- Inner half of the fairing on a robot's right elbow; it also covers the elbow drive and holds two cables. 60 a year, handling loads only.
- Datum: the elbow axis; x outward, y to the front, z up.
- Elbow plate: inner face x = 15, disc of 45 mm radius, eight M3 threads on a 78 mm circle, the first 6° below the front line.
- Drive: 57 mm drum back to x = −24. Two plugs at its rear side, near the back end, are pulled by hand.
- Outer half: starts at x = 15.3, which leaves a 0.3 mm gap to this one. Common skin: 84 mm round at z = 115, y −32 to 42 at z = 93, y −16 to 44 at z = 53.
- The upper arm turns above z = 116.
- At full bend, 117° from straight, a 90 mm drum comes up in front, its near end face 46 mm from the elbow axis.
- Cables 5.6 mm thick run down behind the neck and across the drive's end.

Fairing, drive cap and cable holds in one piece save joints, but no mould would open on that shape without slides. Powder printing in PA12 makes it directly, and 60 a year is a fitting number.

The skin is 2.5 mm thick. In front it is hollowed to stay at least 1.2 mm clear of the drum at full bend, and the wall follows the hollow. The flange's front edge, 45 mm from the axis, comes closest: 1 mm from the drum.

A 4 mm flange lies on the plate's disc. The eight screws go in from the body's side, through 6.5 mm wells that give the key a straight way past the cap.

The cap is 66 mm outside and 60 mm inside, so the drum has 1.5 mm of air all round. It closes 0.5 mm behind the drive with a 2.5 mm end. Toward the rear its side is cut open over 22.5 mm of length, where fingers take hold of both plugs.

Two small loops for cable ties are printed on, one behind the neck and one on the cap's end. A fine eight-sided groove runs round the cap, and a 2.5 mm slit lies in front.

The model, in CadQuery:

```python
"""Elbow shell right.

The elbow axis lies at z = -267 here. The left shell is built first, with y to the back, and then mirrored, which turns y to the front.
J4 is the elbow drive, and the collar is the 90 mm drum.
"""

import math
import cadquery as cq

CLEAR = {2.5: 2.9, 3: 3.4, 4: 4.5, 5: 5.5, 8: 9}  # ISO 273, medium
COUNTERBORE = {3: 6.5, 4: 8}


def polar(radius, angle, centre=(0, 0)):
    return centre[0] + radius * math.cos(math.radians(angle)), centre[1] + radius * math.sin(math.radians(angle))


def about(width, middle=0):
    return middle - width / 2, middle + width / 2


def every(step, start=0):
    return [start + step * k for k in range(360 // step)]


UPPER_ARM = 267
RANGES = ((-80, 200), (-10, 190), (-90, 90), (-25, 115), (-90, 90), (-90, 90), (-90, 90))
OVERTRAVEL = 2  # from the controller's limit to the mechanical stop

MEDIUM_D = 57
MEDIUM_BODY = 45  # from the rear face to the front shoulder
MOUNT_FLOOR = 4  # the wall that an actuator's front shoulder is screwed to
ELBOW = (0, -UPPER_ARM)  # y, z
ELBOW_STOP = RANGES[3][1] + OVERTRAVEL
ELBOW_PLATE_X, ELBOW_R = (15, 25), 45
ELBOW_NECK_Y, ELBOW_NECK_BLEND = (-20, 14), 20
J4_SHOULDER = ELBOW_PLATE_X[1] - MOUNT_FLOOR
RIM_START = 6
FAIRING = [(-152, -42, 42, -42, 42, 2), (-162, -42, 42, -42, 39, 2), (-174, -41, 41, -42, 32, 2.1), (-188, -39, 40, -43, 24, 2.4),
           (-202, -37, 39, -43, 18, 2.8), (-214, -36, 39, -44, 16, 3), (-226, -36, 39, -44, 21, 3), (-236, -36, 39, -44, 31, 3)]
FAIRING_WALL = 2.5
OUTER_SCOOP = [(43, -183), (31, -195), (26, -211)]  # x, z
INNER_SCOOP = [(-44, -190), (-10, -205), (12, -235)]
COVER_END = -209
FAIRING_VENT = ((6, 30), (-ELBOW_R, 0), (-164.5, -162))  # a slit in the front, across the seam: x, y, z
COLLAR_ROOM = 1.5  # here its front is hollowed, so that the collar reaches full bend
SHELL_FLANGE_X, CAP_D, CAP_END = 11, 66, -27
CAP_WINDOW = (14, 22)  # the cap is open behind, where fingers take both J4 plugs: from y, length
SHELL_SEAM = (43.5, 1, 0.8)  # an eight-sided seam round the cap: radius of its corners, width, depth
RIM_SCREWS = [polar(78 / 2, angle, ELBOW) for angle in every(45, RIM_START)]  # y, z
CAP_TIE = (CAP_END, *polar(25, 45, ELBOW))
NECK_TIE = (5, 16, -212)
TIE_BRIDGE = (8, 8, 3.5)
COLLAR_D = 90


def block(xs, ys, zs):
    size = [span[1] - span[0] for span in (xs, ys, zs)]
    return cq.Workplane("XY").box(*size, centered=False).translate((xs[0], ys[0], zs[0]))


def rods(diameter, span, centres):
    """Cylinders along x; the centres are given as y, z."""
    return (
        cq.Workplane("YZ", origin=(span[0], 0, 0))
        .pushPoints(centres)
        .circle(diameter / 2)
        .extrude(span[1] - span[0])
    )


def elbow_flange(xs, top):
    """Disc and neck. The front edge lies along the collar's rear face at full bend."""
    front, back = ELBOW_NECK_Y
    touch = polar(ELBOW_R, 270 - ELBOW_STOP, ELBOW)
    throat = (front, touch[1] + (front - touch[0]) * math.tan(math.radians(180 - ELBOW_STOP)))
    nape = (back, ELBOW[1] + math.sqrt(ELBOW_R**2 - back**2))
    middle = sum(xs) / 2
    return (
        cq.Workplane("YZ", origin=(xs[0], 0, 0))
        .moveTo(*touch)
        .threePointArc(polar(ELBOW_R, 270, ELBOW), nape)
        .lineTo(back, top)
        .lineTo(front, top)
        .lineTo(*throat)
        .close()
        .extrude(xs[1] - xs[0])
        .edges(cq.selectors.NearestToPointSelector((middle, *nape)))
        .fillet(ELBOW_NECK_BLEND)
        .edges(cq.selectors.NearestToPointSelector((middle, *throat)))
        .fillet(7)
    )


def fairing_section(z, x0, x1, y0, y1, fullness, inset):
    def bulge(t):
        return (abs(math.cos(t)) ** fullness + abs(math.sin(t)) ** fullness) ** (-1 / fullness)

    a, b = (x1 - x0) / 2 - inset, (y1 - y0) / 2 - inset
    turns = [math.radians(angle) for angle in every(15, 90)]
    points = [
        cq.Vector((x0 + x1) / 2 + a * bulge(t) * math.cos(t), (y0 + y1) / 2 + b * bulge(t) * math.sin(t), z)
        for t in turns
    ]
    edge = cq.Edge.makeSpline(points, periodic=True, parameters=list(range(len(points) + 1)))
    return cq.Wire.assembleEdges([edge])


def fairing_body(inset):
    """The elbow link's skin, or with an inset the room inside it."""
    sections = [fairing_section(z + (0.1 if inset else 0), *sizes, inset) for z, *sizes in FAIRING]
    skin = cq.Workplane(obj=cq.Solid.makeLoft(sections))
    for side, scoop in ((1, OUTER_SCOOP), (-1, INNER_SCOOP)):
        start, middle, end = [(x - 0.8 * side * inset, z + 0.8 * inset) for x, z in scoop]
        skin = skin.cut(
            cq.Workplane("XZ")
            .moveTo(*start)
            .threePointArc(middle, end)
            .lineTo(end[0], -UPPER_ARM)
            .lineTo(side * 50, -UPPER_ARM)
            .lineTo(side * 50, start[1])
            .close()
            .extrude(ELBOW_R + 5, both=True)
        )
    collar = (
        cq.Workplane("XY", origin=(0, 0, inset + 0.2 - 3 * ELBOW_R))
        .circle(COLLAR_D / 2 + COLLAR_ROOM + inset)
        .extrude(2 * ELBOW_R)
        .rotate((0, 0, 0), (0, 0, 1), 90)
        .rotate((0, 0, 0), (1, 0, 0), -ELBOW_STOP)
        .translate((0, 0, -UPPER_ARM))
    )
    return skin.cut(collar)


def tie_bridge(plane):
    """A loop for a cable tie, standing on the plane; the cable runs along its x."""
    length, width, high = TIE_BRIDGE
    loop = cq.Workplane(plane).workplane(offset=-1.5).rect(length, width).extrude(high + 1.5)
    gap = cq.Workplane(plane).workplane(offset=0.4).rect(length / 2, width).extrude(high - 1.5 - 0.4)
    return loop.cut(gap)


def make_elbow_shell_left():
    """The inner half of the fairing, in one with the cap over J4."""
    seam, rear = ELBOW_PLATE_X[0], J4_SHOULDER - MEDIUM_BODY
    shell = (
        fairing_body(0)
        .cut(fairing_body(FAIRING_WALL))
        .cut(block((seam, 60), (-60, 60), (-320, -140)))
        .cut(block(*FAIRING_VENT))
        .union(elbow_flange((SHELL_FLANGE_X, seam), COVER_END + 8))
    )

    corners = every(45, RIM_START)
    groove = (
        cq.Workplane("YZ", origin=(SHELL_FLANGE_X, 0, 0))
        .polyline([polar(SHELL_SEAM[0], angle, ELBOW) for angle in corners])
        .close()
        .polyline([polar(SHELL_SEAM[0] - SHELL_SEAM[1], angle, ELBOW) for angle in corners])
        .close()
        .extrude(SHELL_SEAM[2])
    )
    cap = rods(CAP_D, (CAP_END, seam), [ELBOW]).faces("<X").edges().fillet(2)

    return (
        shell.cut(groove)
        .union(cap)
        .cut(rods(MEDIUM_D + 3, (rear - 0.5, seam), [ELBOW]))
        .cut(block((rear - 0.5, rear + CAP_WINDOW[1]), (CAP_WINDOW[0], CAP_D), about(CAP_D, ELBOW[1])))
        .cut(rods(COUNTERBORE[3], (CAP_END, SHELL_FLANGE_X), RIM_SCREWS))
        .cut(rods(CLEAR[3], (SHELL_FLANGE_X, seam), RIM_SCREWS))
        .union(tie_bridge(cq.Plane(origin=CAP_TIE, xDir=(0, 1, 1), normal=(-1, 0, 0))))
        .union(tie_bridge(cq.Plane(origin=NECK_TIE, xDir=(0, 0, 1), normal=(0, 1, 0))))
    )


left = make_elbow_shell_left()

result = left.mirror("XZ")
```
